- Separates a solvent chamber from the needle lift behind it. mm: x from the chamber's centre, y from the cabinet front, z from the bench.
- Side walls: inner faces x ±99, tops z 540. A low rear wall, y 350 to 351.2, ends at z 125; the space in front of it belongs to the chamber.
- Lift, lowered in assembled from above: two plates, front faces y 221.2, M4 threads at x ±50, z 315 and 519. Its arm, 54 wide and 8 thick, reaches into the chamber and travels between z 332 and 489.
- If needles jam at y 121, the motor pushes 400 N.
- Drawer lock: an 8 mm vertical bolt at x 60, y 260. A 100 N tug pulls it forward at z 85; its upper guide is at z 315. It needs a lower guide.
- Drawer leads leave upward through an M16 gland at (22, 325).
- 1000 L/min of air enters past the arm.
- 200 a year.

Two loads meet in this wall. A jam puts 400 N about 100 mm in front of it, so the upper lift screws, 204 mm above the lower, pull on it with 400 x 100 / 204 = 196 N, and all four share 400 N along the sheet. The drawer's tug loads the lower bolt guide with 100 x 230 / 189 = 122 N.

I use 1.2 mm 304 stainless against solvent, laser cut, folded once, welded in and polished. The fold makes a ledge at z 125 that runs back to the low rear wall and roofs the space there. The bolt's 9.5 mm hole is in this ledge, so the 122 N acts along the sheet and doesn't bend it.

The arm's slot is 60 mm wide, 3 mm clear at each side, and starts at z 328, 4 mm under the arm's lowest position. It is open at the top, so the assembled lift can drop in. The lift's upper plate then ties the two sides of the slot together. The same slot admits the chamber's air.

A 16.3 mm hole in the ledge takes the gland.

The part in CadQuery (millimetres):

```python
"""Liner back."""

import cadquery as cq

T = 1.2
LINER_X = 99
BACK_Y = 220
LINER_TOP = 540
DUCT_Z = 125
DUCT_Y = 350
RETURN_X = 22
MANIFOLD = (136, 136, 16)
MANIFOLD_Z = 465
CARRIAGE_Z = MANIFOLD_Z + MANIFOLD[2]
CARRIAGE_T = 8
ARM_W = 54
LIFT_PLATE = (136, 50, 10)
WALL_X = 50
STROKE = 145
BUSH_L = 45
BUSH_FLANGE = 5
LIFT_Y = BACK_Y + T + LIFT_PLATE[1] / 2
RUN = STROKE + 4
BUSH_Z = CARRIAGE_Z + CARRIAGE_T + BUSH_FLANGE / 2 - BUSH_L / 2
FOOT_Z, HEAD_Z = BUSH_Z - RUN - LIFT_PLATE[2], BUSH_Z + BUSH_L
LOCK = (60, 14)
LOCK_D = 8

LOCK_AT = (LOCK[0], LIFT_Y + LOCK[1])
GLAND_AT = (RETURN_X, 325)
WALL_SCREWS = [(x, z + LIFT_PLATE[2] / 2) for z in (FOOT_Z, HEAD_Z) for x in (-WALL_X, WALL_X)]

back = (
    cq.Workplane("YZ")
    .moveTo(BACK_Y, LINER_TOP)
    .lineTo(BACK_Y, DUCT_Z + 2 * T)
    .tangentArcPoint((2 * T, -2 * T))
    .lineTo(DUCT_Y + T, DUCT_Z)
    .lineTo(DUCT_Y + T, DUCT_Z + T)
    .lineTo(BACK_Y + 2 * T, DUCT_Z + T)
    .tangentArcPoint((-T, T))
    .lineTo(BACK_Y + T, LINER_TOP)
    .close()
    .extrude(LINER_X, both=True)
)

slot_z = CARRIAGE_Z - RUN - 4  # the arm's slot also lets in the air that the fan draws
slot = (
    cq.Workplane("XY", origin=(0, BACK_Y, LINER_TOP))
    .box(ARM_W + 6, T, 2 * (LINER_TOP - slot_z), centered=(True, False, True))
    .edges("|Y")
    .fillet(3)
)
wall_holes = cq.Workplane("XZ", origin=(0, BACK_Y, 0)).pushPoints(WALL_SCREWS).circle(4.5 / 2).extrude(-T)
floor = cq.Workplane("XY", origin=(0, 0, DUCT_Z))
gland_hole = floor.pushPoints([GLAND_AT]).circle(16.3 / 2).extrude(T)
lock_hole = floor.pushPoints([LOCK_AT]).circle((LOCK_D + 1.5) / 2).extrude(T)

result = back.cut(slot).cut(wall_holes).cut(gland_hole).cut(lock_hole)
```
